- Sets the preload of the two tapered bearings on a crankshaft by its thickness.
- Lies in a 27.98 mm bore between the back of a bearing cup and a 1.2 mm bore circlip.
- Cup back: 28 mm outside, 21.5 mm inside.
- The bearing's cage turns close by, up to 20 mm diameter, and must stay free.
- Gap to fill: nominally 0.8 mm, differing a little in every reducer.
- Axial load: about 3 kN in a momentary overload, without rotation.
- 10,000 a year, two in each reducer.

Every reducer needs a slightly different thickness, so the shape should be as simple as possible and only the thickness worked. A flat ring is blanked from hard spring steel strip, which needs no later hardening and so stays flat. It is ground to the measured gap, nominally 0.8 mm.

The outside is 27.8 mm, 0.18 mm under the bore, so it drops in without jamming, even when tilted (27.81 mm from corner to corner), and still backs about three quarters of the cup's width. The 23 mm bore clears the turning cage by 1.5 mm all round.

At 3 kN the pressure over the ring is 3,000/(π/4 × (27.8² − 23²)) = 16 MPa, so the shim does not set.

CAD program (CadQuery, mm):

```python
"""Cup shim."""

import cadquery as cq

TAPER_OD = 28
SHIM_T, SHIM_BORE, SHIM_OD = 0.8, 23, TAPER_OD - 0.2  # sets the tapered bearings' preload

result = cq.Workplane("XY").circle(SHIM_OD / 2).circle(SHIM_BORE / 2).extrude(SHIM_T)
```
